The rear end of a cable connector must accept a 3/4 inch NPT conduit fitting and also drive the cable clamp. Datum: the face against the clamp's nut, z toward the connector.
- Nut: plastic, eight-sided, 53.6 mm across flats. A collar of 42.8 mm stands 3 mm past the datum and centres this part. Two ST2.9 × 16 screws at x ±24.7 enter the nut from behind by 9 mm.
- Housing tail: 39 mm outside, bore 32.8 to 33.9 mm; it comes up to 5 mm past the datum as the nut tightens.
- O-ring 29 × 2 seals in that bore, centred at z 2.5.
- Clamp ring: rear face at z 5, outer radius 14.5; takes a 600 N push.
- Metal conduit, earthed at its supply end, must bond this part.
- Outdoors; 50,000 a year; no taper threads can be cut.

A taper fitting wedges its thread outward, and the conduit has to bond the part electrically; both call for metal. Aluminium A380 die casts close to shape, and only the O-ring groove and the thread are turned.

The thread is straight 3/4-14 NPSC, which accepts NPT fittings without a taper tool. It runs right through, 18 mm, and a hub behind the 7 mm plate leaves 3.2 mm of wall round it.

In front, a spigot reaches z 5 and pushes the clamp ring. Its groove floor is 29.9 mm, which stretches the O-ring by 3% and squeezes it by 22 to 25% in the tail's bore as moulded. Round the spigot a recess 5.3 deep and 43.1 mm across fits over the nut's collar and leaves room for the advancing tail.

The outline follows the nut's eight flats. Cored holes in the corners keep the walls even, and two go through for the screws.

CAD program (FreeCAD, mm):

```python
"""Conduit adapter. Hangs under the face that lies on the nut. Its spigot is sealed in the tail and pushes the clamp ring.
Metal conduit bonds it through the thread. Where a cord enters instead, a plastic liner screwed into the thread
and the plastic clamp ring keep the cord off the metal."""

import math

import FreeCAD as App
import Part
from FreeCAD import Vector

WALL = 2.5
CLEAR_D = 3.4
TAIL_BORE_R = 16.4
NUT_FLATS = 53.6
NUT_CORNER = 4
NUT_TRAVEL = 5
NUT_SCREWS_AT = 24.7
NUT_COLLAR_R = 21.4
ADAPTER_T = 7
HUB_R, HUB_L, SPIGOT_L, MOAT_DEPTH, ADAPTER_CORE_D = 16.4, 6, 5, NUT_TRAVEL + 0.3, 3.6
HUB_GROOVE_R = 14.95
HUB_GROOVE_W = 2.6
HUB_GROOVE_Z = 2.5
NPT_D = 26.4
NPT_DRILL = 23.9


def turned(points):
    """Revolves an outline of (radius, z) about z."""
    outline = Part.makePolygon([Vector(r, 0, z) for r, z in points + points[:1]])
    return Part.Face(outline).revolve(Vector(0, 0, 0), Vector(0, 0, 1), 360)


def pair(r):
    return Vector(r, 0, 0), Vector(-r, 0, 0)


def polar(r, degrees, z=0):
    a = math.radians(degrees)
    return Vector(r * math.cos(a), r * math.sin(a), z)


def octagon(flats, corner, z):
    """Outline with rounded corners, one of them on +x."""
    centre_r = (flats / 2 - corner) / math.cos(math.radians(22.5))
    corners = []
    for i in range(8):
        centre = polar(centre_r, 45 * i, z)
        corners.append([centre + polar(corner, 45 * i + turn) for turn in (-22.5, 0, 22.5)])
    edges = []
    for i, points in enumerate(corners):
        edges.append(Part.Arc(*points).toShape())
        edges.append(Part.LineSegment(points[2], corners[(i + 1) % 8][0]).toShape())
    return Part.Wire(edges)


def drafted_hole(r, depth, taper, at=Vector(0, 0, 0)):
    """Cone that goes down from at and narrows by taper degrees a side."""
    return Part.makeCone(r, r - depth * math.tan(math.radians(taper)), depth, at, Vector(0, 0, -1))


machined = True

end, cast_r = -ADAPTER_T - HUB_L, NPT_DRILL / 2 - 0.3

draft = ADAPTER_T * math.tan(math.radians(2))
part = Part.makeLoft([octagon(NUT_FLATS, NUT_CORNER, 0),
                      octagon(NUT_FLATS - 2 * draft, NUT_CORNER - draft, -ADAPTER_T)], True, True)
part = part.makeFillet(0.5, [e for e in part.Edges if e.CenterOfMass.z < 0.01 - ADAPTER_T])

# takes the nut's collar and the tail's end
part = part.cut(drafted_hole(NUT_COLLAR_R + 0.15, MOAT_DEPTH, 4))
part = part.fuse(turned([
    (0, SPIGOT_L), (TAIL_BORE_R - 0.7, SPIGOT_L), (TAIL_BORE_R, -ADAPTER_T), (NUT_COLLAR_R, -ADAPTER_T),
    (HUB_R + 1, -ADAPTER_T - 1), (HUB_R + 0.2, -ADAPTER_T - 1.8), (HUB_R, end), (0, end)])).removeSplitter()
part = part.makeFillet(0.8, [e for e in part.Edges
                             if isinstance(e.Curve, Part.Circle) and abs(e.CenterOfMass.z + MOAT_DEPTH) < 0.01])
part = part.cut(turned([
    (0, SPIGOT_L), (cast_r, SPIGOT_L), (cast_r - 0.5, -MOAT_DEPTH), (cast_r, end + 1.5), (cast_r + 1.5, end), (0, end)]))

# cored corners
part = part.cut([drafted_hole(ADAPTER_CORE_D / 2, ADAPTER_T - WALL, 4.5, polar(NUT_SCREWS_AT, 45 * i))
                 for i in range(8)])
part = part.cut([drafted_hole(CLEAR_D / 2 + 0.25, ADAPTER_T, 2.5, at) for at in pair(NUT_SCREWS_AT)])

if machined:
    part = part.cut(Part.makeCylinder(NPT_D / 2, SPIGOT_L - end, Vector(0, 0, end)))
    back, front = HUB_GROOVE_Z - HUB_GROOVE_W / 2, HUB_GROOVE_Z + HUB_GROOVE_W / 2
    part = part.cut(turned([(HUB_GROOVE_R, back), (TAIL_BORE_R, back), (TAIL_BORE_R, front), (HUB_GROOVE_R, front)]))

result = part.removeSplitter()
Part.show(result)
```
